Fuse links hang by their heads from the top of a fuse tube, clamped under a screw cap. This part is the seat for the head and carries the cap's thread. The datum is the top face of the cast brass ferrule that holds it.
- Ferrule: a 22.1 mm hole through a 4 mm collar. Below the collar is a 25 mm socket, with 2.5 mm free above the tube's end.
- Link: a 12.7 mm button on a 19 mm washer, 2.8 mm high together. A 7.9 mm sheath hangs down from it through this part.
- Cap: M22 × 1.5, 11.8 mm deep inside. It must clamp the head before it meets the ferrule.
- Current: 100 A from washer to ferrule.
- Load: when a link blows, at up to 6.3 kA, gas drives the cap upward, and this part passes that push to the ferrule.
- Quantity 20,000 a year, for outdoor use.

Everything here is round, so I turn the part from bar, with bore and thread cut in the same chucking. Free-cutting brass threads cleanly and can be silver-brazed into the brass ferrule.

The gas push shouldn't rest on the braze alone. A flange at the bottom, 24 mm wide and 2 mm thick, bears under the ferrule's collar and leaves 0.5 mm to the tube's end.

With the head clamped, the cap reaches 11.8 - 2.8 = 9 mm below the seat. The neck stands 10 mm out of the ferrule, so 1 mm stays free and the cap presses on the link. The thread is 7.5 mm long, five turns. Under it a relief 2.5 mm wide and 19.8 mm in diameter lets the threading tool run out.

The 11 mm bore clears the sheath by 1.5 mm all round, yet is smaller than the 12.7 mm button, so the button presses the washer onto solid brass. At the relief 213 mm² remains, which carries 100 A at 0.5 A/mm².

CAD program (CadQuery, mm):

```python
"""Neck, upright; z = 0 is the link's seat, 10 mm above the ferrule's top face."""

import cadquery as cq

SPIGOT_D = 25
UPPER_FERRULE_L = 37
SOCKET_L = 33
NECK_D = 22
NECK_L = 10
NECK_BORE = 11
NECK_FLANGE = 2
RELIEF_D = 19.8
RELIEF_W = 2.5
NECK_H = NECK_FLANGE + UPPER_FERRULE_L - SOCKET_L + NECK_L

# The link's seat; a separate part brazed in, as the ferrule has a nose cast
# on its side, which would foul the tool if the thread were cut on the ferrule
flange = (
    cq.Workplane("XY", origin=(0, 0, -NECK_H))
    .circle(SPIGOT_D / 2 - 0.5)
    .extrude(NECK_FLANGE)
)
relief = (
    cq.Workplane("XY", origin=(0, 0, -NECK_L))
    .circle(SPIGOT_D / 2)
    .circle(RELIEF_D / 2)
    .extrude(RELIEF_W)
)
neck = (
    cq.Workplane("XY")
    .circle(NECK_D / 2)
    .extrude(-NECK_H)
    .faces(">Z")
    .edges()
    .chamfer(1)
    .union(flange)
    .cut(relief)
    .faces(">Z")
    .workplane(origin=(0, 0, 0))
    .hole(NECK_BORE)
)

result = neck
```
